Each wound tooth of a servo motor's stator needs an insulating cap on both ends, and one design should serve both. Heights count from the end of the steel, radii from the motor's axis.

- Tooth: 5.6 mm wide between radii 16.1 and 21.5 mm; pole shoe 8.6 mm wide, bore radius 15.2 mm; a 1.5 mm hole at radius 22.5 mm.
- Slot liners, 0.5 mm thick, are in place on both sides of the tooth before the caps go on, and stand 1 mm out of the steel.
- Coil: 15 turns of 0.8 mm enamelled wire, wound under tension straight onto the cap.
- Two terminal pins, 1 mm across, with knurled shanks, at radius 22.8 mm and 2.84 mm to each side, from 3.1 to 12.1 mm high. The coil's ends are hooked round them at 7.5 mm.
- A circuit board rests on the caps at 9.5 mm.
- During assembly a radial housing pin, 2.5 mm across, passes behind the tooth's middle, with its tip at radius 24 mm.
- Class F heat (155 °C), soldering at the pins, potted afterwards.
- 180,000 a year.

Heat, soldering and winding tension point to PPS with 40% glass, and the volume to injection moulding. All features but one peg rise from the face that lies on the steel, so the mould parts there.

A saddle 2.2 mm high, as wide as the tooth, lifts the end turns off the steel. Its 1.2 mm edge radius keeps the enamel from a sharp bend. Two cheeks hold the coil in: the inner one 6.5 mm high and as wide as the pole shoe, the outer one 6.8 mm high, 13 mm wide and 1.1 mm thick.

Behind the outer cheek two posts of 2.6 mm hold the terminal pins over 3.7 mm of length, in holes 0.01 mm tight. The posts end below the hooked wire. A pillar on the cheek reaches 9.5 mm and carries the board.

A 1.3 mm peg, 2 mm long, places the cap on the tooth, and the slot liners beside the saddle keep it from turning, until the wire holds it. The base stops at radius 23.8 mm and the posts stand 3 mm apart, so the housing pin passes.

CAD program (FreeCAD, mm):

```python
"""Tooth insulator."""

import math
import FreeCAD as App
import Part
from FreeCAD import Vector

PIN_PRESS = 0.01  # terminal pins, which hold by their knurl: the PPS bears 1% of strain
BREAK = 0.3
DRAFT = 1
STATOR_BORE = 30.4
TOOTH_W = 5.6
SHOE_W = 8.6
SLOT_IN = 16.1  # back of the pole shoe, from the axis
SLOT_OUT = 21.5  # face of the yoke, from the axis
PEG_AT = (22.5, 0)  # takes the insulator, behind the tooth where little flux runs; the liners keep it straight
PEG_HOLE = 1.5
PEG_L = 2
PEG_PLAY = 0.2
LINER_T = 0.5  # the insulators' slot walls are too thin to mould, and are cut from a profile
SADDLE_H = 2.2  # the end turns bend over this
SADDLE_R = 1.2
CHEEK_T = 1.1
CHEEK_H = (6.5, 6.8)  # inner and outer coil support
CHEEK_W = (SHOE_W, 13)
PILLAR = (2, 9.5)  # on the outer cheek, under the board: width and height
POST = 2.6  # round each terminal pin
TERMINAL = (1, 9)  # pointed pin that takes a coil's end up into the board
TERMINAL_X = SLOT_OUT + POST / 2
INSULATOR_R = 23.8  # clears the tip of the housing pin
WIRE = 0.8
WIRE_PITCH = 0.87  # over the enamel
TOP_LAYER = 2 + math.sqrt(3) / 2  # it lies in the grooves of the layer below
TURNS = [(0, 0, 0), (0, 1, 0), (0, 2, 0), (0, 3, 0), (0, 4, 0), (1, 4, 1), (1, 3, 2), (1, 2, 1), (1, 1, 1),
         (2, 1, 2), (2, 2, 3), (2, 3, 3), (2, 4, 3), (TOP_LAYER, 3.5, 4), (TOP_LAYER, 2.5, 4.9)]
BOARD_T = 1.6
LEAD_PROUD = 1  # pins beyond the board


def tan(degrees):
    return math.tan(math.radians(degrees))


def outline(x, y, z, length, width, radius):
    """A rectangle round (x, y) at height z, with rounded corners if radius is not 0."""
    a, b = length / 2 - radius, width / 2 - radius
    corners = []
    for cx, cy, start in ((a, b, 0), (-a, b, 90), (-a, -b, 180), (a, -b, 270)):
        angles = [math.radians(start + turn) for turn in (0, 45, 90)]
        corners.append([Vector(x + cx + radius * math.cos(t), y + cy + radius * math.sin(t), z) for t in angles])
    edges = []
    for i, corner in enumerate(corners):
        if radius:
            edges.append(Part.Arc(*corner).toShape())
        edges.append(Part.makeLine(corner[2], corners[(i + 1) % 4][0]))
    return Part.Wire(edges)


def tapered(x, y, z, length, width, height, radius=0):
    """A block on z that narrows upwards by the draft."""
    inset = height * tan(DRAFT * 0.6)
    return Part.makeLoft([outline(x, y, z, length, width, radius),
                          outline(x, y, z + height, length - 2 * inset, width - 2 * inset, max(radius - inset, 0))],
                         True, True)


def cone(d, z, length, lean):
    """A round pad or core that narrows from z over length, either way."""
    return Part.makeCone(d / 2, d / 2 - abs(length) * tan(lean), abs(length), Vector(0, 0, z), Vector(0, 0, length))


def wire_at(layer, row):
    return (SLOT_IN + SLOT_OUT) / 2 + (row - 2) * WIRE_PITCH, TOOTH_W / 2 + LINER_T + (layer + 0.5) * WIRE_PITCH


HOOK = (TERMINAL[0] + WIRE) / 2
COIL_START = (TERMINAL_X, wire_at(*TURNS[0][:2])[1] - HOOK)
COIL_FINISH = (TERMINAL_X, -COIL_START[1])
TERMINAL_Z = PILLAR[1] + BOARD_T + LEAD_PROUD - TERMINAL[1]


def make_insulator():
    """End cap of a tooth; it lies on the stack at z = 0. The rear one holds the two terminal pins and carries the board."""
    # foot on the yoke
    half = CHEEK_W[1] / 2
    rim_x = math.sqrt(INSULATOR_R ** 2 - half ** 2)
    rim = Part.Arc(Vector(rim_x, -half, 0), Vector(INSULATOR_R, 0, 0), Vector(rim_x, half, 0)).toShape()
    sides = Part.makePolygon([Vector(rim_x, half, 0), Vector(SLOT_OUT, half, 0),
                              Vector(SLOT_OUT, -half, 0), Vector(rim_x, -half, 0)])
    foot = Part.Face(Part.Wire([rim] + sides.Edges)).extrude(Vector(0, 0, CHEEK_T))

    # saddle, which reaches into both cheeks
    saddle = Part.makeBox(SLOT_OUT - SLOT_IN + 2 * BREAK, TOOTH_W, SADDLE_H, Vector(SLOT_IN - BREAK, -TOOTH_W / 2, 0))
    saddle = saddle.makeFillet(SADDLE_R, [e for e in saddle.Edges if e.CenterOfMass.z > SADDLE_H - 0.01
                                          and abs(e.CenterOfMass.y) > TOOTH_W / 2 - 0.01])

    # outer and inner cheek
    outer = tapered(SLOT_OUT + CHEEK_T / 2, 0, 0, CHEEK_T, CHEEK_W[1], CHEEK_H[1])
    inner = tapered(SLOT_IN - 1.5, 0, 0, 3, CHEEK_W[0], CHEEK_H[0])
    bore = Part.makeCone(STATOR_BORE / 2, STATOR_BORE / 2 + CHEEK_H[0] * tan(DRAFT * 0.6), CHEEK_H[0])
    bore.rotate(Vector(0, 0, 0), Vector(0, 0, 1), 180)  # its seam away from the cheek
    inner = inner.cut(bore)

    cap = foot.multiFuse([saddle, outer, inner]).removeSplitter()
    saddle_ends = [e for e in cap.Edges if BREAK < e.CenterOfMass.z < SADDLE_H + 0.01
                   and abs(e.CenterOfMass.y) < TOOTH_W / 2 + 0.01
                   and min(abs(e.CenterOfMass.x - x) for x in (SLOT_IN, SLOT_OUT)) < 0.1]
    cheek_root = [e for e in cap.Edges if abs(e.CenterOfMass.z - CHEEK_T) < 0.01
                  and abs(e.CenterOfMass.x - SLOT_OUT - CHEEK_T) < 0.05]
    cap = cap.makeFillet(BREAK, saddle_ends + cheek_root)

    # terminal posts, pillar and peg
    posts = [tapered(x + CHEEK_T / 4, y, 0, POST - CHEEK_T / 2, POST, CHEEK_H[1], POST / 3)
             for x, y in (COIL_START, COIL_FINISH)]
    pillar = tapered(SLOT_OUT + CHEEK_T / 2, 0, CHEEK_H[1], CHEEK_T - 0.15, PILLAR[0], PILLAR[1] - CHEEK_H[1])
    peg = cone(PEG_HOLE - PEG_PLAY, 0, -PEG_L, 2 * DRAFT).translated(Vector(*PEG_AT, 0))
    cap = cap.multiFuse(posts + [pillar, peg]).removeSplitter()

    for x, y in (COIL_START, COIL_FINISH):
        cap = cap.cut(Part.makeCylinder((TERMINAL[0] - PIN_PRESS) / 2, CHEEK_H[1], Vector(x, y, TERMINAL_Z)))
    return cap


result = make_insulator()
Part.show(result)
```
